Riding on a polished Tr12x4 (P2) two-start steel screw, this piece pushes a rod with 6000 N and pulls with 4000 N over 100 mm; 50,000 are needed a year. The rod is a 22 mm tube with an M20x1.5 thread, 17 mm deep, in its end. All runs in a greased tube with a 17.4 mm bore radius, whose three ribs, 4.8 mm wide and reaching in to 13.7 mm at 90°, 210° and 330°, must take 6.6 N m. Below the axis stand two switch plungers, one for each end of travel: their tips are 12.5 mm from the axis, trip when pressed to 13.3 mm and are flush at 15.1 mm. If a switch fails, the rear face meets a wall, or the front end a 17.2 mm washer.

Sliding on polished steel suits acetal. The nut is moulded with a plain bore and a plain, slightly tapered spigot, and both threads are cut afterwards. The spigot is turned to 20 mm in the same step, with the relief behind its thread: that groove is 1 mm deep and would lock the nut in a mould that opens along the axis.

The screw thread runs the full 36 mm, so push gives 6000 / (π × 11 × 1 × 18) = about 10 MPa on the flanks. The rod screws onto a spigot that surrounds the front part of that thread, so the plastic between the two threads is mainly sheared.

Three pairs of 3 mm fins straddle the tube's ribs with 0.2 mm of play. They guide the nut and keep it from turning. A 3 mm wide cam below has 30° ramps both ways and a crest at 14.1 mm, which presses each plunger 1.6 mm, twice what it needs.

The weak spot is the rod's end face. It is 1 mm wide and would press with 91 MPa if it carried alone. The M20 thread has to share the load, and a long hold at 6000 N needs a test.

The part in CadQuery (millimetres):

```python
"""Drive nut."""

import cadquery as cq
from math import radians, sqrt, tan

OVERRUN = 2
DRAFT = 0.6
HUB_L = 14
BOX_L = 71
WORM_AT = 37
FRONT_W = 15.9
HUB_AT = WORM_AT - HUB_L / 2
FRONT_AT = HUB_AT + HUB_L
SHOULDER_AT = FRONT_AT + FRONT_W
PITCH = 2
STARTS = 2
NUT_BORE = 10
NUT_ROOT_D = 12.5
THREAD_GROOVE = 0.66
FLANKS = 30
LEAD = PITCH * STARTS
THREAD_AT = SHOULDER_AT + 10
NUT_L, NUT_BODY_L, NUT_R, NUT_RIM_R = 36, 20, 9, 12.3
FIN_T, FIN_PLAY = 3, 0.2
CAM_AT, CAM_W, CAM_RAMP = 16.5, 3, 30
NUT_AT = BOX_L + OVERRUN
THREAD_SINK = (NUT_ROOT_D - NUT_BORE) / 2
TUBE_R = 19
TUBE_WALL = 1.6
PORT_RIB = 4.8
PORT_ANGLES = (90, 210, 330)
TUBE_BORE_R = TUBE_R - TUBE_WALL
ROD_THREAD_D = 20
THREAD_RELIEF = (18, 2.5)
BOARD_T = 1.6
BOARD_Y = -26.2
SWITCH = (19.8, 6.4, 9.5)
BUTTON_H = 2.6
BUTTON_TRAVEL = 1.6
CAM_R = -(BOARD_Y + BOARD_T + SWITCH[2] + BUTTON_H - BUTTON_TRAVEL)
CAM_END = NUT_BODY_L - (CAM_R - NUT_RIM_R) / tan(radians(CAM_RAMP))


def slope(length, angle=DRAFT):
    return length * tan(radians(angle))


def turned(points):
    """A solid of revolution about z from (diameter, z) corners."""
    return (
        cq.Workplane("XZ")
        .polyline([(d / 2, z) for d, z in points])
        .close()
        .revolve(360, (0, 0, 0), (0, 1, 0))
    )


def thread_turn(root_d, mouth_d, root_w, flanks, lead):
    """One right-handed turn of a trapezoidal groove that starts on +x at z = 0."""
    mouth_w = root_w + slope(abs(mouth_d - root_d), flanks / 2)
    helix = cq.Wire.makeHelix(lead, lead, root_d / 2)
    return (
        cq.Workplane("XZ")
        .polyline([(root_d / 2, -root_w / 2), (mouth_d / 2, -mouth_w / 2), (mouth_d / 2, mouth_w / 2), (root_d / 2, root_w / 2)])
        .close()
        .sweep(helix, isFrenet=True)
    )


def fin_pair(length):
    """A pair of fins that run in the tube's bore, a fin on each side of a tube rib on +x."""
    inner = PORT_RIB / 2 + FIN_PLAY
    outer = inner + FIN_T
    tip_r = TUBE_BORE_R - FIN_PLAY
    start, middle, end = [(sqrt(tip_r**2 - y**2), y) for y in (inner, (inner + outer) / 2, outer)]
    return (
        cq.Workplane("XY", origin=(0, 0, CAM_AT))
        .moveTo(NUT_ROOT_D / 2, inner)
        .lineTo(*start)
        .threePointArc(middle, end)
        .lineTo(NUT_ROOT_D / 2, outer)
        .close()
        .extrude(length, taper=DRAFT)
        .mirror("XZ", union=True)
    )


def switch_cam():
    """The keel under the nut: its rear ramp works the rear switch and its front ramp the front one."""
    run = (CAM_R - NUT_R + 0.5) / tan(radians(CAM_RAMP))
    return (
        cq.Workplane("XY", origin=(0, -CAM_R, CAM_AT))
        .rect(CAM_W, 2 * CAM_R)
        .extrude(CAM_AT, both=True, taper=DRAFT)
        .intersect(turned([(0, CAM_AT - run), (2 * NUT_R - 1, CAM_AT - run), (2 * CAM_R, CAM_AT), (2 * CAM_R, CAM_END), (2 * NUT_RIM_R, NUT_BODY_L), (0, NUT_BODY_L)]))
    )


def nut_moulding():
    """The drive nut before its threads are cut; its moulded walls lean away from the rear face of its flange, and its spigot and relief are drawn as turned."""
    relief_d, relief_w = THREAD_RELIEF
    nut = turned([(0, 0), (2 * NUT_R, 0), (2 * (NUT_R + slope(CAM_AT)), CAM_AT), (2 * NUT_RIM_R, CAM_AT), (2 * NUT_RIM_R - 0.1, NUT_BODY_L),
                  (relief_d, NUT_BODY_L), (relief_d, NUT_BODY_L + relief_w), (ROD_THREAD_D, NUT_BODY_L + relief_w), (ROD_THREAD_D, NUT_L - 1), (ROD_THREAD_D - 2, NUT_L), (0, NUT_L)])
    for length in (NUT_BODY_L - CAM_AT, -CAM_AT):
        pair = fin_pair(length)
        for angle in PORT_ANGLES:
            nut = nut.union(pair.rotate((0, 0, 0), (0, 0, 1), angle))
    return nut.union(switch_cam()).cut(
        turned([(0, 0), (NUT_ROOT_D + 0.2, 0), (NUT_BORE - 0.8, THREAD_SINK + 0.5), (NUT_BORE - 0.15, NUT_L), (0, NUT_L)])
    )


def make_drive_nut():
    """The rod's thread grips the spigot round the screw's thread, so that the plastic between them is only sheared."""
    groove = thread_turn(NUT_ROOT_D, NUT_BORE - 0.4, THREAD_GROOVE, FLANKS, LEAD)
    first = (THREAD_AT + PITCH / 2 - NUT_AT) % PITCH - LEAD - PITCH
    nut = nut_moulding().cut(cq.Workplane("XY").circle(NUT_BORE / 2).extrude(NUT_L))
    for turn in range((NUT_L + LEAD) // PITCH + 2):
        nut = nut.cut(groove.translate((0, 0, first + turn * PITCH)))
    return nut


result = make_drive_nut()
```
